This part carries a couch turntable's slewing ring and drive motor on a welded floor frame, in a dry pit. Datum: the ring's axis and the tops of the frame beams.

- Two beams, 100 mm wide, run along x at y = ±455.
- Ring: 800 outside, 18 M16 on a 755 circle from 10°, 12 mm dowels at 60° and 240°. Its seat is at most 30 above the beams.
- The ring goes in from above with a 708 mm chain wheel hanging under it.
- The gearbox passes through at x −600 to −425, y ±75. Its motor, 100 in diameter about x = −475, reaches y = 335. Both shift ±10 in x and lift out upward.
- They hang from M10 screws at (−575, ±115) and (−450, −115).
- Four 20 mm posts stand at radius 651: 44°, 136°, 224° and 316°.
- Load: 12 kN down, 12 kN m tilting.
- 100 a year.

One flat plate can hold ring, motor and posts, so the positions of ring and motor depend on one drilling set-up. I cut it from 30 mm S235, which welds straight to the beams and is then milled to 25. It is 970 mm wide, which leaves 20 mm of each beam free for the weld.

The tilting load pulls the worst ring bolt with 4 × 12 / (18 × 0.755) = 3.5 kN, little for an M16 threaded through 25 mm.

The 714 mm hole passes the chain wheel with 3 mm to spare all round. Two overlapping windows let gearbox and motor through. The gearbox keeps 5 mm at either end of its shift. Between hole and window, 53 mm of plate remains, so the ring is supported all round.

Welding pulls the plate, and the ring binds on an uneven seat. So the top is milled after welding, from 30 mm to the drawn 25 and flat within 0.1 mm under the ring; bolt and motor holes are drilled and tapped in the same set-up. The posts are welded on after the milling. The dowel holes are reamed once the ring is clocked true.

The part in FreeCAD (millimetres):

```python
"""Turntable seat. z = 0 is the room's floor; the tops of the beams, on which the plate lies, are at z = -160."""

import math
import FreeCAD as App
import Part
from FreeCAD import Vector

PIT_DEPTH = 330
Z = Vector(0, 0, 1)


def polar(radius, degrees):
    return Vector(radius * math.cos(math.radians(degrees)), radius * math.sin(math.radians(degrees)), 0)


def both(half):
    return (-half, half)


def size(limits):
    return limits[1] - limits[0]


def span(xs, ys, zs, radius):
    """A block between three pairs of limits, with its upright edges rounded."""
    block = Part.makeBox(size(xs), size(ys), size(zs), Vector(xs[0], ys[0], zs[0]))
    return block.makeFillet(radius, [e for e in block.Edges if e.BoundBox.ZLength > size(zs) / 2])


def bolt_circle(diameter, count, start=0):
    return [polar(diameter / 2, start + 360 * k / count) for k in range(count)]


def bore(d, point, zs):
    """A cutter along z through this point, 1 mm past both limits."""
    return Part.makeCylinder(d / 2, size(zs) + 2, Vector(point.x, point.y, zs[0] - 1), Z)


def tap(d, points, zs):
    """Tapped holes for these screws, through the plate."""
    return [bore(d, point, zs) for point in points]


STOP_SEAT = 11.98


def ream(d, dowels, zs):
    """Holes for these dowels, right through: they are finished with a stepped reamer once the parts are clocked true and bolted."""
    return [bore(d, point, zs) for point in dowels]


DOWEL_TURN = 60  # two dowels locate each half of a slewing ring

# A sealed four-point slewing ring
RING_OUTSIDE, RING_RACE = 800, 700
RING_BOLT, RING_COUNT = 16, 18
OUTER_CIRCLE = (RING_RACE + RING_OUTSIDE) / 2 + 5

MOTOR_PLATE_THICK = 25
BASE_Y = 455
BASE_Z = (20 - PIT_DEPTH, -160)
SEAT_X, SEAT_Z = (-900, 500), (BASE_Z[1], BASE_Z[1] + MOTOR_PLATE_THICK)
TURNTABLE = App.Placement(Vector(0, 0, SEAT_Z[1]), App.Rotation(Z, 180))
TURNTABLE_CENTRES, WHEEL_HOLE, MOTOR_WINDOW = 525, 714, (((-615, -410), both(85)), ((-540, -410), (0, 395)))
TURNTABLE_MOTOR = TURNTABLE * App.Placement(Vector(TURNTABLE_CENTRES, 0, 0),
                                            App.Rotation(Vector(1, 0, 0), 180) * App.Rotation(Z, 90))
HANGER_SCREW = 10
HANGER_SCREWS = [Vector(115, -50, 0), Vector(-115, -50, 0), Vector(-115, 75, 0)]

seat = span(SEAT_X, both(BASE_Y + 30), SEAT_Z, 20)

window_z = (SEAT_Z[0] - 1, SEAT_Z[1] + 1)
windows = [span(xs, ys, window_z, 12) for xs, ys in MOTOR_WINDOW]
for window in windows:
    seat = seat.cut(window)

ring_bolts = [TURNTABLE.multVec(p) for p in bolt_circle(OUTER_CIRCLE, RING_COUNT, 180 / RING_COUNT)]
ring_dowels = [TURNTABLE.multVec(p) for p in bolt_circle(OUTER_CIRCLE, 2, DOWEL_TURN)]
hanger_screws = [TURNTABLE_MOTOR.multVec(p) for p in HANGER_SCREWS]

holes = [bore(WHEEL_HOLE, Vector(0, 0, 0), SEAT_Z)]
holes += tap(RING_BOLT, ring_bolts, SEAT_Z)
holes += tap(HANGER_SCREW, hanger_screws, SEAT_Z)
holes += ream(STOP_SEAT, ring_dowels, SEAT_Z)

result = seat.cut(Part.makeCompound(holes)).removeSplitter()
Part.show(result)
```
